Behind a robot's dark visor, a lamp shines through a heart-shaped tunnel. This part covers the tunnel's mouth, so that the heart glows evenly and the lamp can't be seen as a point.

- Seen along the camera's axis, the heart is 11 mm wide and 12.2 mm high. Half of its outline, from its own origin: (0, -6.2), (3.6, -3), (5.5, 1), (5, 4.6), (2.6, 6), (0, 4).
- Seen from the front, that origin lies 14.5 mm to the right of the camera's axis and 7.7 mm above it.
- The mouth is flat and leans 22° from that view, outward along the line from the axis to the heart.
- The tunnel's walls are about 1.1 mm thick there.
- The visor's inside is a sphere of radius 45.7 mm; the mouth touches one of 43.8 mm about the same centre.
- It stays on in falls of 0.5 m and needs no tools to fit.
- 100,000 a year.

Even light needs a milky sheet, and the visor leaves only 1.9 mm at the middle of the mouth and less toward the edges. A film does it: PET, 0.2 mm thick, self-adhesive and die-cut, so it costs little and needs no mould.

Because the mouth leans by 22°, the true outline isn't the heart as seen. It is longer by 1 / cos 22° = 1.08 along the lean. I project the heart onto the mouth's plane and cut the film to that, so it looks right from the front.

The film laps the tunnel's walls by about 0.8 mm along its sides, and by about 0.55 mm at the heart's point, where its corner is cut straight. That gives the adhesive a rim to hold on, and still keeps the film inside the walls' outer edge, where nothing can catch it.

CAD program (build123d, mm):

```python
"""Heart diffuser."""

import math
from build123d import *

CARRIER_W = (31.5, 33)
HEART_AT, HEART = (14.5, 7.7), ((0, -6.2), (3.6, -3), (5.5, 1), (5, 4.6), (2.6, 6), (0, 4))
MOUTH_R = 43.8  # the tunnel's mouth touches a sphere of this radius, close behind the visor
FILM_T = 0.2


def both_sides(half):
    """A closed outline from its right half."""
    return [*half, *((-x, y) for x, y in reversed(half) if x)]


def heart_light():
    with BuildSketch(Plane.XY.offset(CARRIER_W[1])) as light:
        with Locations(HEART_AT):
            Polygon(*both_sides(HEART), align=None)
    return light.sketch


def tunnel_mouth(u, v):
    """A plane that faces the visor squarely."""
    point = Vector(u, v, math.sqrt(MOUTH_R**2 - u * u - v * v))
    return Plane(point, x_dir=Vector(0, 1, 0).cross(point), z_dir=point)


HEART_MOUTH = tunnel_mouth(*HEART_AT)
light = heart_light()
mouth = HEART_MOUTH

lap = Face(light.face().outer_wire().offset_2d(0.9))
with BuildPart() as film:
    with BuildSketch():
        Polygon(*(tuple(mouth.to_local_coords(mouth.intersect(Axis(edge @ 0, (0, 0, 1)))))[:2] for edge in lap.outer_wire().order_edges()), align=None)
    extrude(amount=FILM_T, dir=(0, 0, 1))

result = film.part
```
